The conveyor motor of a slide stainer must come out for service together with the gear on its shaft. Please design the piece that joins the motor to the machine.

Take the motor's axis as the datum. The machine's side is an 8 mm PVC plate with a 40 mm opening on that axis, and 3.3 mm pilots for 4.2 tapping screws 27 mm either side of it, on a level line. The gear is 38 mm across and sits beyond the opening.

The gear motor is 37 mm in diameter and weighs 190 g. Its face has a 12 mm boss, 2.5 high, and two M3 threads 31 mm apart, which can lie on the same level line. Its screws are M3 x 8, and their heads are 5.6 across.

A ledge runs 25 mm above the axis. The motor can give 1.5 Nm when stalled. The place is dry, at room temperature. 400 a year.

The gear goes through the 40 mm opening, so the plate only has to bridge that opening and centre the motor. A flat piece of 3 mm 5052-H32 aluminium does it, laser-cut, then drilled and countersunk.

The centre hole is 12 mm, finished to fit the boss, because the gear's mesh depends on it. At 3 mm the plate takes in the whole 2.5 mm boss, and an M3 x 8 screw still reaches 5 mm into the motor. Those screws sit at 15.5 mm radius, so their heads end at 18.3 mm, inside the opening's 20.

The outline is 68 x 44. The height covers the opening by 2 mm above and below and stays 3 mm under the ledge. The length leaves 7 mm beyond the centre of each fixing hole. Those holes are 4.5 mm, countersunk, and 54 mm apart, so a stalled motor loads each screw with 1.5 / 0.054 = 28 N.

CAD program (CadQuery, mm):

```python
"""Motor plate."""

import cadquery as cq

CLEAR = {2.9: 3.4, 3: 3.4, 3.5: 4, 4: 4.5, 4.2: 4.8}
MOTOR_BOSS = 12
MOTOR_HOLES = 31
MOTOR_SCREWS = [(MOTOR_HOLES / 2, 0), (-MOTOR_HOLES / 2, 0)]
MOUNT_T, MOUNT_SIZE, MOUNT_SCREWS = 3, (68, 44), [(-27, 0), (27, 0)]  # the motor comes out on this plate with its gear


plate = (
    cq.Workplane("XY")
    .rect(*MOUNT_SIZE)
    .extrude(MOUNT_T)
    .edges("|Z")
    .fillet(5)
    .faces(">Z")
    .workplane(origin=(0, 0, MOUNT_T))
    .hole(MOTOR_BOSS)
    .pushPoints(MOTOR_SCREWS)
    .hole(CLEAR[3])
    .pushPoints(MOUNT_SCREWS)
    .cskHole(4.5, 8.2, 90)
)

result = plate
```
